This ring closes one end of a shaft bearing in a robot-joint reducer and sets how far the shaft can move endwise.

What surrounds it, measured outward from the shaft's shoulder:
- Sixteen 8 × 8 mm rollers on a 50 mm circle, with 0.3 mm edge chamfers. They start at the shoulder and need 0.06 mm of total end play.
- A snap ring with its inner face at 9.06 mm and a 54.6 mm inside diameter.
- A housing bore of 58 mm, and a 42 mm shaft turning inside.

The rollers' ends rub on the ring in grease whenever the shaft is pushed endwise. Real lengths vary from unit to unit, so the thickness must be easy to adjust. The yearly need is 4,000.

Hard roller ends would soon score a soft washer, so the shim is O1 tool steel, hardened to 60 HRC. It is a plain flat ring: laser-cut from sheet, quenched in a press to stay flat, and ground on both faces.

Its thickness follows from the gap: 9.06 − 8 − 0.06 = 1.00 mm. Grinding is also how it is matched to a given unit.

The outside is 57.7 mm, 0.15 mm a side less than the bore, so it drops in freely and stays centred. The inside matches the snap ring's 54.6 mm, so the ring backs it over its full width. The rollers touch it over the outermost 1.4 mm of their ends, and it stays well clear of the turning shaft.

The part in CadQuery (millimetres):

```python
"""Shim. Its face towards the rollers is at z = 0, 8.06 mm outward from the shaft's shoulder."""

import cadquery as cq

SHIM_D, SHIM_T = 57.7, 1  # ground to set the shaft's end play
RING_BORE = 54.6

result = (
    cq.Workplane("XY")
    .circle(SHIM_D / 2)
    .circle(RING_BORE / 2)
    .extrude(SHIM_T)
)
```
